The front of a lathe's cutting room needs a skin with an opening for a folding door, and it must keep cutting oil in. Measured from the deck's top, the front face and the left end, side walls stand at 0 and 1,575, and their front edges lie 2 inside an outline that is upright to 578, then leans back to 118 at a height of 962, where the roof begins 160 back; the door needs an opening from 285 to 1,332, upward from a sill at 158, with an 8 mm track plate inside each edge, and its lower flange hangs 22 behind the front face, down to 128. A fire release box, 125 square, sits on the slope right of the door, centred 1,462 along and 142 up the slope from the crease, with an M5 thread 40 to each side of its centre and its cable coming from inside, 30 above the centre. The deck has an M5 thread for the skin 1,480 along and 16 behind the front face; 300 a year are needed.

I make both pillars and the band under the door from one sheet. The width of the opening, 1,047, is then set by the laser and not by a welding jig, and no seam parts the band from the pillars. The sheet is 2 mm DC01, painted white; 300 a year don't pay for press tools.

The profile has a 28 mm lip on the deck, the upright face, the slope of 17 degrees and a 42 mm lip that meets the roof's edge. The opening runs out through the top, as the door folds up there. That leaves pillars of 285 and 243.

Along the sill the sheet is turned in by 15. This stiffens the band's free edge and stays 7 mm in front of the door's lower flange, so the door drips inside. The turned edge stops 9 short of each pillar, which clears the 8 mm tracks.

The right pillar has two screw holes for the release box and a 16 mm hole for its cable.

CAD program (CadQuery, mm):

```python
"""Front cover. x runs from the left end, y rearward from the front face, z upward; the deck's top is at z = 800."""

import math
import cadquery as cq

SHEET = 2
ROOF_Z = 1762
DECK_Z = 800
HOOD_X, CREASE_Z, BROW_Y, ROOF_Y = 1575, 1378, 118, 160
JAMB_LEFT = 285
JAMB_RIGHT = 1332
SILL_Z = 958
TRACK_T = 8
CLEARANCE = {5: 5.5}


def folded(x0, x1, outside, inside):
    """A bent sheet between two lines of (y, z) corners. Inside radius: SHEET."""
    body = (
        cq.Workplane("YZ", origin=(x0, 0, 0))
        .polyline(outside + inside[::-1])
        .close()
        .extrude(x1 - x0)
    )
    for line, r in ((outside, 2 * SHEET), (inside, SHEET)):
        for y, z in line[1:-1]:
            bend = cq.selectors.NearestToPointSelector(((x0 + x1) / 2, y, z))
            body = body.edges(bend).fillet(r)
    return body


BROW_SLOPE = math.atan2(BROW_Y, ROOF_Z - CREASE_Z)
RELEASE_BOX = cq.Plane(
    origin=(1462, 142 * math.sin(BROW_SLOPE), CREASE_Z + 142 * math.cos(BROW_SLOPE)),
    xDir=(1, 0, 0),
    normal=(0, -math.cos(BROW_SLOPE), math.sin(BROW_SLOPE)),
)
HOOD_SECTION = [(28, DECK_Z), (0, DECK_Z), (0, CREASE_Z), (BROW_Y, ROOF_Z), (ROOF_Y, ROOF_Z)]
HOOD_INSIDE = [
    (28, DECK_Z + SHEET),
    (SHEET, DECK_Z + SHEET),
    (SHEET, CREASE_Z - SHEET * math.tan(BROW_SLOPE / 2)),
    (BROW_Y + SHEET * math.tan(math.pi / 4 - BROW_SLOPE / 2), ROOF_Z - SHEET),
    (ROOF_Y, ROOF_Z - SHEET),
]

# Both pillars and the band under the door
piece = folded(0, HOOD_X, HOOD_SECTION, HOOD_INSIDE)
doorway = (
    cq.Workplane("XY")
    .box(JAMB_RIGHT - JAMB_LEFT, ROOF_Y + 1, ROOF_Z + 1 - (SILL_Z - 4), centered=False)
    .translate((JAMB_LEFT, -1, SILL_Z - 4))
)
sill = folded(
    JAMB_LEFT + TRACK_T + 1,
    JAMB_RIGHT - TRACK_T - 1,
    [(0, SILL_Z - 12), (0, SILL_Z), (15, SILL_Z)],
    [(SHEET, SILL_Z - 12), (SHEET, SILL_Z - SHEET), (15, SILL_Z - SHEET)],
)
piece = piece.cut(doorway).union(sill)

# Screw holes in the bottom flange and for the release box
piece = (
    piece.copyWorkplane(cq.Workplane("XY", origin=(0, 0, DECK_Z + SHEET)))
    .pushPoints([(1480, 16)])
    .hole(CLEARANCE[5], SHEET)
)
piece = (
    piece.copyWorkplane(cq.Workplane(RELEASE_BOX))
    .pushPoints([(-40, 0), (40, 0)])
    .hole(CLEARANCE[5], SHEET)
)
piece = (
    piece.copyWorkplane(cq.Workplane(RELEASE_BOX))
    .pushPoints([(0, 30)])
    .hole(16, SHEET)  # lead of the release box
)

result = piece
```
